Eight small fixed cameras look out through the wall of a turret's collar. Please design the one part that holds them all.

Take the underside of the collar's deck and the vertical pan axis as datum. The deck has eight M3 threads on a 48 mm radius, at 22.5° and every 45° from there. Four of them also carry a circuit board, on standoffs under your part. The cameras point at 0°, 45° and so on, tilted 20° up. The centre of each camera's back lies 44.8 mm from the axis and 7.7 mm below the deck. A back is 20 mm wide and 15 mm high, with two M2 threads 14 mm apart, level with each other.

The pan drive hangs in the middle, 72 mm across, and stays in place when the cameras are taken down for service. A camera weighs 5 g. The space is dry, but the boat vibrates. We make 100 turrets a year.

Eight seats at one angle, with 5 g on each, suit a single sheet: laser-cut flat, then bent eight times. 5052-H32 bends at this radius without cracking. Sheet of 1.52 mm is stiff enough for tabs about 14 mm long.

The ring lies flat against the deck. Its bore is 73 mm, so it drops past the 72 mm pan drive with 0.5 mm a side, and all eight cameras come down together. Between the tabs, ears 8 mm wide reach out to the M3 threads, with 3.2 mm holes.

Each tab is 20 mm wide, like the camera, and is bent down by 70°. That turns its outer face 20° up. The bend starts 39.8 mm from the axis, which brings the face to the required 44.8 mm at 7.7 mm below the deck. Two 2.4 mm holes, 14 mm apart, take the M2 screws.

Between each bend and the bore, only 39.8 − 36.5 = 3.3 mm of flat ring is left at the narrowest. That is too little to bridge the V of a usual press brake die, about 10 mm wide for this sheet. So the tabs must be folded over an eight-sided former with a 1.6 mm edge radius, with the ring clamped flat on it.

The model, in build123d:

```python
"""Camera carrier. A sheet ring under the deck, with a tab bent down for each camera; it drops past the pan drive for service"""

import math
from build123d import *

CLEARANCE = {1.6: 1.8, 2: 2.4, 2.5: 2.9, 3: 3.4}
BASE_R = 70
CONE_Z = 102
LEAN = 20
WINDOWS, WINDOW_Z = 8, 118.3
DECK_Z = 119
SLOPE = math.tan(math.radians(LEAN))
WINDOW_R = BASE_R - (WINDOW_Z - CONE_Z) * SLOPE
LENS_SETBACK, CAMERA_L, CAMERA_W, CAMERA_H, CAMERA_PITCH = 7.5, 13, 20, 15, 14
CARRIER_T, CARRIER_BEND, CARRIER_BORE_R, EAR_W = 1.52, 1.6, 36.5, 8
STANDOFF_R = 48
DOWN = (Align.CENTER, Align.CENTER, Align.MAX)


def around(count, start=0):
    return [start + 360 / count * k for k in range(count)]


def bore(d, depth):
    Cylinder(d / 2, depth, align=DOWN, mode=Mode.SUBTRACT)


def window_plane(angle, depth=0):
    """On the axis of a camera's window, so far in from the outside of the collar's conical wall.
    Heights here count from the turret's foot, where the deck's underside is at DECK_Z; the part itself has its origin on that underside."""
    out = Vector(1, 0, SLOPE).normalized()
    at = Vector(WINDOW_R, 0, WINDOW_Z) - out * depth
    return Plane(at.rotate(Axis.Z, angle), x_dir=Vector(0, 1, 0).rotate(Axis.Z, angle), z_dir=out.rotate(Axis.Z, angle))


def carrier_tab():
    """Where a tab's bend starts."""
    seat = window_plane(0, LENS_SETBACK + CAMERA_L).origin
    bend = (CARRIER_BEND + CARRIER_T) * math.tan(math.radians(90 - LEAN) / 2)
    rise = DECK_Z - seat.Z
    return seat.X - rise * SLOPE - bend, rise * math.hypot(1, SLOPE) - bend + CAMERA_H / 2


def carrier_ring():
    with BuildSketch() as ring:
        RegularPolygon(carrier_tab()[0], WINDOWS, major_radius=False, rotation=180 / WINDOWS)
        with PolarLocations(STANDOFF_R - 6, WINDOWS, 180 / WINDOWS):
            SlotCenterToCenter(12, EAR_W)
        Circle(CARRIER_BORE_R, mode=Mode.SUBTRACT)
        with PolarLocations(STANDOFF_R, WINDOWS, 180 / WINDOWS):
            Circle(3.2 / 2, mode=Mode.SUBTRACT)
    return ring.sketch


start, flat = carrier_tab()
with BuildPart() as carrier:
    extrude(carrier_ring(), -CARRIER_T, dir=(0, 0, 1))
    with BuildSketch(*[Plane.XZ.rotated((0, 0, a)) for a in around(WINDOWS)]):
        with BuildLine():
            bend = JernArc((start, -CARRIER_T / 2), (1, 0), CARRIER_BEND + CARRIER_T / 2, LEAN - 90)
            PolarLine(bend @ 1, flat, direction=bend % 1)
        trace(line_width=CARRIER_T)
    extrude(amount=CAMERA_W / 2, both=True)
    for angle in around(WINDOWS):
        with Locations(Pos(0, 0, -DECK_Z) * window_plane(angle, LENS_SETBACK + CAMERA_L).location):
            with GridLocations(CAMERA_PITCH, 0, 2, 1):
                bore(CLEARANCE[2], CARRIER_T)

result = carrier.part
```
